- Closes the gap round a robot joint's coupling against dust and splashes, and comes off by hand when the coupling is serviced.
- The gap is 14 mm wide, between two flat shoulders of 116 mm diameter with edge chamfers of 0.4 mm at most. Datum: one shoulder at z = 0, the other at z 14.
- In the gap lies a smooth low-friction strip, 113 mm across its outside and 13.4 mm wide, for the part to sit on.
- The shoulders' flat faces are free for sealing between radius 56 and 57.6.
- On some joints one shoulder turns against the other at up to 180°/s, a full turn either way.
- During service the part waits on the 116 mm housing beside the gap.
- Grease is allowed. 15,000 a year.

The part must stretch, seal two faces and stand grease, so it is compression moulded in NBR as one closed ring.

Its bore is 112.2 mm. On the 113 mm strip it stretches 0.7%, enough to grip. Over the 116 mm housing it stretches 3.4%, which a hand can manage.

The body is 13.4 mm wide and stays 0.3 mm off each shoulder, so only the lips touch. Each lip reaches 0.3 mm past the shoulder's plane as moulded and is pressed back by that much when fitted. It is moulded at radius 56.6, and the stretch carries it to 57, inside the flat part of the face and clear of the chamfer. Its tip is 0.3 mm wide, to keep friction low. At 180°/s it slides at 3.14 × 0.057 = 0.18 m/s, in grease.

The ring is 1.9 mm thick and stands about 0.4 mm proud of the housing once fitted.

The model, in build123d:

```python
"""Large band."""

from math import dist
from types import SimpleNamespace as Sizes
from build123d import *

LARGE = Sizes(
    name="Large", rated=108, peak=150, r=58, end=-61.4, gap=14, port=62.4, crotch=2.5, rim=38.5,
    top=66.5, top_tilt=7.5, far_edge=19, near_edge=5, cap_wall=2.5,
    post_r=50, posts={45: 20, 135: 10, 225: 10, 315: 20},  # angle: length of the post under the cap screw
    inner_r=55.2, web=-24, web_t=4, hub_r=22, deck=7, block_w=8, window=(14, -9, 37),  # housing
    gear_r=55, gear_len=34, ring_len=22, brim_t=3.3, race_r=44, pitch_r=31.8,  # size 25 strain wave gear
    spline_r=42.5, spline_w=10, cam_r=30.6, cam_len=12,
    bolt=4, bolt_angles=range(15, 360, 30), gear_bolt_r=51, gear_bolt_len=30, flange_bolts=12, flange_bolt_r=37.5, flange_bolt_len=22,
    stator_r=42.5, air_r=26, rotor_bore_r=20, stack=16, winding=5,  # frameless motor
    bearing="6805", journal_r=12.5, bearing_r=18.5, ball_r=14.5, bearing_w=7, seal_r=16, seal_w=4,
    shaft_bore_r=9, cam_seat_r=14, hub_seat_r=12, key=(3, 8, 1.8),  # key: width, length, depth in the shaft
    tube_r=8, tube_seat_r=7.5, tube_bore_r=6.5, tube_seat=7.5,
    tail=Sizes(name="F6702ZZ", bore_r=7.5, r=10.5, w=4, flange_r=11.5, flange_t=0.8),  # bearing at the cable tube's far end
    brake_angle=180, brake_r=48, wheel_r=22, spoke=(8, 2.6, 14), wheel_seat_r=17.5, hub_flat=16.3, clip=(16.5, 1.5),  # spoke: root, tip, fillet
    pin=Sizes(d=6, length=24, head_d=10),
    friction=Sizes(inner_r=17.7, outer_r=22.7, t=0.55, waves=3, room=1.1, free=3.2, newtons=140), washer_r=22.5,
    preload=Sizes(inner_r=15.5, outer_r=18.1, t=0.5, waves=4, room=1, free=2.1, newtons=150),
    pilot_r=15, shim_r=21, code_r=17.25, reader="iC-MU150", reader_r=13.5, set_angle=182, board_r=53, plate_r=19, way_r=9,
    plug="Mini-Fit", motor_plug="Mini-Fit 3", blade="Wide blade", blade_pitch=5.5,
    sockets={"port": (0, 32), "shaft": (90, 30), "motor": (270, 32), "brake": (153, 44)},
    wire=2.2, riser_r=50, motor_riser_r=52.5, notches={"port": (47.5, 11.8), "motor": (47.5, 11.8)},  # in the board: radius, width
    guard_r=46.7, guard_screws=(105, 285), tab_w=8, shelf=56,
)
SMALL = Sizes(
    name="Small", rated=14, peak=28, r=38, end=-48.5, gap=7.2, port=44, crotch=1.5, rim=25,
    top=57.5, top_tilt=5, far_edge=13, near_edge=11, cap_wall=2.2,
    post_r=31, posts={60: 20, 180: 15, 300: 20},
    inner_r=35.6, web=-21.5, web_t=3, hub_r=14.5, deck=-2, block_w=6, window=(13, -7, 30),
    gear_r=35, gear_len=23.5, ring_len=16.5, brim_t=2.4, race_r=26.5, pitch_r=17.9,  # size 14 strain wave gear
    spline_r=25, spline_w=6, cam_r=16.9, cam_len=9,
    # The gear is ordered with six holes, not the usual eight, whose blocks would run into those of the posts
    bolt=3, bolt_angles=range(0, 360, 60), gear_bolt_r=32, gear_bolt_len=22, flange_bolts=8, flange_bolt_r=22, flange_bolt_len=16,
    stator_r=25, air_r=15, rotor_bore_r=11, stack=8, winding=4,
    bearing="6802", journal_r=7.5, bearing_r=12, ball_r=9.05, bearing_w=5, seal_r=10.5, seal_w=3,
    shaft_bore_r=5, cam_seat_r=8.5, hub_seat_r=7, key=(2, 6, 1.2),
    tube_r=4.5, tube_seat_r=4.25, tube_bore_r=3.25, tube_seat=4.5,
    tail=Sizes(name="MF128ZZ", bore_r=4, r=6, w=3.5, flange_r=6.8, flange_t=0.8),
    brake_angle=150, brake_r=29.5, wheel_r=15, spoke=(6, 2.5, 8), wheel_seat_r=11, hub_flat=10.2, clip=(10.5, 1.2),
    pin=Sizes(d=4, length=14, head_d=8),
    friction=Sizes(inner_r=11.2, outer_r=14.2, t=0.25, waves=3, room=1.1, free=3.1, newtons=30), washer_r=15,
    preload=Sizes(inner_r=10, outer_r=11.6, t=0.4, waves=3, room=1, free=2, newtons=50),
    pilot_r=10, shim_r=14, code_r=14.5, reader="iC-MU", reader_r=11.25, set_angle=160, board_r=34.2, plate_r=12, way_r=6.5,
    plug="Micro-Fit", motor_plug="Micro-Fit 3", blade="Narrow blade", blade_pitch=4,
    sockets={"port": (0, 20), "shaft": (98, 21), "motor": (240, 20), "brake": (104, 29.5)},
    wire=1.4, riser_r=31.5, motor_riser_r=33, notches={"port": (25, 13), "motor": (29, 8.6)},
    guard_r=28.5, guard_screws=(90, 270), tab_w=5, shelf=42,
)
LINING_T = 1
PRESSURE_T = 1
WASHER_T = 0.5
WHEEL_T, BOARD_T, PLATE_T, RING_T, DISC_T = 1.5, 1.6, 1.5, 2.5, 1.2
READ_GAP = 1.3  # from the board to a code ring: 0.9 of reader and 0.4 of air
CUP_GAP = 0.5
HUB_LIP = 1.5
GUARD = Sizes(wall=1.2, gap=1.5, edge=0.6, ear=5.8, ear_w=6, screw_out=3.6, screw=2, tap=5, shut_off=3)
TAB = Sizes(bend_r=1.5, relief=2, shelf=6.2, head=2.3, ear=1.5)  # on the rear plates, for the cable ties
TIE = Sizes(w=2.5, t=1, head=4.4, head_h=3.5)
WHEEL_RISE = 7
LOWER_POST = 20
MIDDLE_POST = 10
PIN = Sizes(head_h=2.5, play=0.1, stroke=3, guide=3, wall=2)  # brake pins; the guide rises above the deck
SPRING = Sizes(outer=3.6, wire=0.25, coils=10, free=15.5, fitted=9, bore=4.1)
for j in (LARGE, SMALL):  # heights that follow from the stack
    j.band_end = j.end - j.gap
    j.out_face = j.web - j.gear_len
    j.floor = j.web + j.web_t
    j.seat_depth = j.bearing_w + j.seal_w + 0.5
    j.hub_top = j.web + j.seat_depth + 1.2
    j.pocket_floor = j.out_face - j.preload.room - j.seat_depth
    j.nose = j.pocket_floor - j.tube_seat
    j.stack_foot = j.deck - j.stack
    j.hub_foot = j.stack_foot - 1
    j.cam_top = j.out_face + 1 + j.cam_len
    j.wheel = j.deck + WHEEL_RISE
    j.pressure = j.wheel + WHEEL_T + LINING_T
    j.clip_foot = j.pressure + PRESSURE_T + j.friction.room + WASHER_T
    j.guard_roof = j.wheel + WHEEL_T + GUARD.gap
    j.board = j.deck + LOWER_POST
    j.motor_ring = j.board - READ_GAP - DISC_T - RING_T
    j.hub_end = j.motor_ring + RING_T - CUP_GAP
    j.shaft_top = j.hub_end - HUB_LIP
    j.output_ring = j.board + BOARD_T + READ_GAP
    j.plate = j.board + BOARD_T + MIDDLE_POST
    j.ring_seat_r = (j.tube_r + j.tail.bore_r) / 2
    j.tail_foot = j.plate + PLATE_T + j.tail.flange_t - j.tail.w
    j.tube_top = j.tail_foot + j.tail.w + 1
    j.pin_neck = j.wheel + (WHEEL_T - PIN.head_h) / 2
    j.spring_foot = j.pin_neck - j.pin.length - SPRING.fitted
    j.key_heights = (j.cam_top - j.cam_len / 2, j.shaft_top - 7)
    j.tab_root = j.plate_r + PLATE_T
    j.tie_r = j.tab_root - TAB.shelf + TAB.head + TIE.w / 2 + 0.2
    j.recess_r = j.flange_bolt_r + j.bolt / 2 + 1.75
BAND_T = 1.5
BAND_PLAY = 0.3
BAND_STRETCH = 0.4
LIP = Sizes(high=1.3, squeeze=0.3, under=1, flat=0.3, root=0.45)  # on both edges of a band; under: how far inside the barrel's radius the fitted lip runs


class Blend(float):
    """A corner's radius, in place of its chamfer."""


def chamfered(points):
    """A closed outline's corners; a third number on a corner is its chamfer, and a blend stays on its corner."""
    result = []
    for before, (r, z, *size), after in zip(points[-1:] + points, points, points[1:] + points[:1]):
        if not size or isinstance(size[0], Blend):
            result.append((r, z, *size))
            continue
        for other in (before, after):
            share = size[0] / dist((r, z), other[:2])
            result.append((r + (other[0] - r) * share, z + (other[1] - z) * share))
    return result


def half_section(points, plane=Plane.XY):
    """Radius and height about the plane's normal, for a revolve."""
    return rounded_outline(chamfered(points), Plane(plane.origin, plane.x_dir, -plane.y_dir))


def rounded_outline(points, plane=Plane.XY):
    """A closed outline; a third number on a corner is its radius."""
    with BuildSketch(plane) as sketch:
        with BuildLine():
            Polyline(*[p[:2] for p in points], close=True)
        make_face()
        for x, y, radius in (p for p in points if len(p) == 3):
            fillet(sketch.vertices().sort_by_distance((x, y, 0))[0], radius)
    return sketch.sketch


def turn(points, plane=Plane.XY, mode=Mode.ADD):
    revolve(half_section(points, plane), Axis(plane.origin, plane.z_dir), mode=mode)


def band_outline(c):
    """As moulded. Stretched over the sliding ring, which it grips, its greased lips move out to the middle of the faces that they seal on."""
    lip = c.r - LIP.under - BAND_STRETCH
    edge = [(c.r - BAND_T - BAND_STRETCH, LIP.high - LIP.squeeze), *((lip + side * LIP.flat / 2, -LIP.squeeze) for side in (-1, 1)), (lip + LIP.root, BAND_PLAY), (c.r, BAND_PLAY)]
    return [*edge, *((r, c.gap - z) for r, z in edge[::-1])]


c = LARGE

with BuildPart() as band:
    turn(band_outline(c))

result = band.part
```
